We need the narrow white panel that crosses the left upper chest of an animatronic bust, between the collar plate and the breast panel. It comes off from the front, for service, while its neighbours stay on.

Coordinates are mm left of the centre line and height above the pelvis bottom; the outer face follows the given torso skin.
- Collar plate's lower edge: (16, 571), (45, 572), (76, 577), (104, 583).
- Breast panel's upper edge: (23, 526), (45, 528), (80, 529), (118, 522), (126, 517), then a small tab with its top from (129, 520) to (134, 516).
- Cord socket on the breastbone: its edge runs through (11, 549) and (19, 528).
- Moving shoulder: stay below a line through (112, 580), (132, 562), (158, 546).
- Back cover at the side: it begins 44 mm in front of the waist's turning axis (y = -44 in the program); end 3 mm before it.
- Rib cage behind: cups 9.6 mm across at (23, 554), (103, 567) and (131, 524), with floors 11 to 18 mm behind the skin and 8 mm of nylon under them for 2.2 × 13 mm tapping screws.

Hands will press on it now and then. Three a year.

Access from the front means visible screws, so the aim is to sink them. Each 9 mm boss runs back into its cup. A 4.6 mm hole takes the screw head down to 6 mm above the cup's floor, and the last 6 mm has a 2.5 mm clearance hole. A 13 mm screw then has 7 mm in the cage's 8 mm of nylon, and every head lies below the skin.

Three fixings, two along the top and one far out and low, hold the long curved shape against twisting.

The band is sintered nylon with a 3 mm wall, sanded and painted, since the surface is free-form and three a year pay for no mould. It keeps 6 to 7 mm from most of the collar plate and 4 to 5 mm from most of the breast panel, so the panels read as separate. One small tab rises to about 1 mm from the collar plate, and the breast panel's own tab comes about as near to the band's lower edge. The low boss at (131, 524) is cut flush with that edge, since a full round would jut 1.1 mm below it and touch the breast panel's tab. The cut keeps the boss about 1 mm clear of the tab and leaves 1.1 mm of nylon beside the 4.6 mm hole. The outer end curves down under the shoulder.

The model, in CadQuery:

```python
"""Left chest band."""

import math

import cadquery as cq

TORSO_ROWS = [
    (255, 94, -70, -4, 58, 2.5, 2.3),
    (295, 102, -83, -4, 66, 2.6, 2.3),
    (340, 112, -91, -4, 75, 2.6, 2.3),
    (390, 122, -93, -4, 84, 2.6, 2.3),
    (435, 131, -90, -6, 90, 2.7, 2.3),
    (478, 137, -85, -14, 93, 3.0, 2.3),
    (510, 145, -80, -26, 93, 3.2, 2.3),
    (542, 159, -75, -30, 91, 3.0, 2.1),
    (575, 154, -68, -18, 87, 2.7, 2.1),
    (605, 134, -57, 0, 81, 2.6, 2.2),
    (628, 108, -39, 10, 74, 2.6, 2.3),
    (648, 78, -18, 16, 65, 2.5, 2.3),
    (668, 44, 2, 22, 54, 2.0, 2.0),
]
BREAST = (69, 420, 40, 9)  # x, z, how far it stands forward and outward
BREAST_REACH = (70, 68, 104, 56)  # inward, outward, up, down
COLLARBONE = (578, 0.22, 12, 5)  # z at the middle, rise per mm outward, half height, how far it stands out
SHELL = 3  # wall
SIDE_SEAM = -47  # y where the front panels end
BAND_TOP = [(14, 565), (45, 566), (76, 570), (96, 574)]
BAND_FOOT = [(142, 510), (118, 527), (80, 534), (45, 532), (22, 530)]
SEAT_D = 9
SEAT_DEPTH = 10
SEAT_GRIP = 6
FACED_SEATS = [(103, 567), (23, 554), (131, 524)]
CLEAR = {2.2: 2.5}


def sin(angle):
    return math.sin(math.radians(angle))


def cos(angle):
    return math.cos(math.radians(angle))


def smooth(knots, rows):
    """A natural cubic spline through rows of numbers; it gives the row at any place between the knots."""
    steps = [b - a for a, b in zip(knots, knots[1:])]
    bends = [[0.0] * len(rows[0]) for _ in rows]
    for _ in range(30):
        for k in range(1, len(rows) - 1):
            g, h = steps[k - 1], steps[k]
            bends[k] = [
                (6 * ((c - b) / h - (b - a) / g) - g * p - h * q) / (2 * (g + h))
                for a, b, c, p, q in zip(*rows[k - 1:k + 2], bends[k - 1], bends[k + 1])
            ]

    def row(s):
        k = min(max(sum(knot <= s for knot in knots) - 1, 0), len(steps) - 1)
        t = min(max((s - knots[k]) / steps[k], 0), 1)
        u = 1 - t
        return [
            u * a + t * b + ((u ** 3 - u) * p + (t ** 3 - t) * q) * steps[k] ** 2 / 6
            for a, b, p, q in zip(rows[k], rows[k + 1], bends[k], bends[k + 1])
        ]
    return row


def run(rows):
    """Each row's distance from the first, along the skin."""
    distances = [0]
    for a, b in zip(rows, rows[1:]):
        distances.append(distances[-1] + math.hypot(b[0] - a[0], b[1] - a[1], b[2] - a[2]))
    return distances


TORSO = smooth(run(TORSO_ROWS), TORSO_ROWS)
LENGTH = run(TORSO_ROWS)[-1]


def on_section(row, angle):
    """The point of a row's section at this angle from the front."""
    z, half, front, widest, back, full_front, full_back = row
    depth, n = (widest - front, full_front) if cos(angle) > 0 else (back - widest, full_back)
    r = (abs(sin(angle)) ** n + abs(cos(angle)) ** n) ** (-1 / n)
    return half * r * sin(angle), widest - depth * r * cos(angle), z


def fade(t):
    """0 below 0, 1 above 1, and a soft step between."""
    t = min(max(t, 0), 1)
    return t ** 3 * (10 - 15 * t + 6 * t * t)


def torso_point(angle, s):
    x, y, z = on_section(TORSO(s), angle)
    dx, dz = math.hypot(x, 4) - BREAST[0], z - BREAST[1]
    inward, outward, up, down = BREAST_REACH
    dome = 1 - (dx / (inward + (outward - inward) * fade(0.5 + dx / 90))) ** 2 - (dz / (down + (up - down) * fade(0.35 + dz / 110))) ** 2
    crisp = 8 - 5 * fade(0.3 + dz / 90)  # it meets the chest in a fold below and in a long blend above
    dome = math.log1p(math.exp(crisp * dome)) / crisp * fade(0.2 + cos(angle) * 1.6)
    middle, rise, half, height = COLLARBONE
    bone = height * math.exp(-((z - middle - rise * math.hypot(x, 10)) / half) ** 2) * fade(cos(angle) * 2)
    return cq.Vector(x + BREAST[3] * dome * x / BREAST[0], y - BREAST[2] * dome - bone, z)


def solve(rising, value, low, high):
    for _ in range(30):
        middle = (low + high) / 2
        low, high = (middle, high) if rising(middle) < value else (low, middle)
    return low


def level(z):
    return solve(lambda s: TORSO(s)[0], z, 0, LENGTH)


def normal(angle, s):
    """Points out of the skin; it is taken over a few millimetres, so that an inner face doesn't fold under fine relief."""
    around = torso_point(angle + 2, s) - torso_point(angle - 2, s)
    upward = torso_point(angle, min(s + 3, LENGTH)) - torso_point(angle, max(s - 3, 0))
    return around.cross(upward).normalized()


def tangent(z, x):
    """The plane that touches the front of the skin at this height and x."""
    s = level(z)
    angle = solve(lambda a: torso_point(a, s).x, x, -80, 80)
    return cq.Plane(origin=torso_point(angle, s), normal=normal(angle, s))


def wall(angles, heights, depths, step):
    """A stretch of skin as a solid, between two depths under it; step is (degrees, mm) between its sections' points."""
    low, high = (level(z) for z in heights)
    columns, rows = round((angles[1] - angles[0]) / step[0]), round((high - low) / step[1])
    grid = [
        [(angles[0] + (angles[1] - angles[0]) * i / columns, low + (high - low) * k / rows) for i in range(columns + 1)]
        for k in range(rows + 1)
    ]
    grid = [[(torso_point(*p), normal(*p)) for p in line] for line in grid]
    outer, inner = (
        cq.Face.makeSplineApprox([[p - n * depth for p, n in line] for line in grid], tol=0.08, minDeg=3)
        for depth in depths
    )
    sides = [cq.Face.makeRuledSurface(a, b) for a, b in zip(outer.Edges(), inner.Edges())]
    solid = cq.Solid.makeSolid(cq.Shell.makeShell([outer, inner, *sides])).fix()
    return cq.Workplane(obj=solid)


def boss(touch, thickness, end, d):
    """A boss from the middle of a wall, where the plane touches the skin, to the coordinate end along y."""
    post = (
        cq.Workplane("XZ", origin=(touch.origin.x, end, touch.origin.z))
        .circle(d / 2)
        .extrude(end - touch.origin.y + 20)
    )
    middle = cq.Plane(origin=touch.origin - touch.zDir * (thickness / 2), normal=touch.zDir)
    return post.cut(cq.Workplane(middle).circle(50).extrude(50))


def make_left_chest_band():
    # cut only at the side seam so far
    front = cq.Workplane("XY").box(200, SIDE_SEAM + 160, 110, centered=False).translate((-20, -160, 490))
    band = wall((-3, 100), (498, 590), (0, SHELL), (2.5, 5)).intersect(front)

    for x, z in FACED_SEATS:
        touch = tangent(z, x)
        end = round(touch.origin.y + SEAT_DEPTH + abs(x) / 16)  # where the boss bears on the rib cage
        seat = cq.Workplane("XZ", origin=(x, end, z))
        band = (
            band.union(boss(touch, SHELL, end, SEAT_D))
            .cut(seat.circle(CLEAR[2.2] / 2).extrude(30))
            .cut(seat.workplane(offset=SEAT_GRIP).circle(4.6 / 2).extrude(30))
        )

    chest_band = (
        cq.Workplane("XZ")
        .moveTo(*BAND_TOP[0])
        .spline(BAND_TOP[1:], includeCurrent=True)
        .lineTo(96, 580)
        .lineTo(104, 582)
        .lineTo(104, 576)
        .lineTo(112, 577)
        .spline([(132, 558), (158, 542)], includeCurrent=True)
        .lineTo(165, 530)
        .lineTo(*BAND_FOOT[0])
        .spline(BAND_FOOT[1:], includeCurrent=True)
        .lineTo(14, 550)
        .close()
        .extrude(160)
    )
    return band.intersect(chest_band)  # it trims the bosses too, so that the low one ends flush with the edge


result = make_left_chest_band()
```
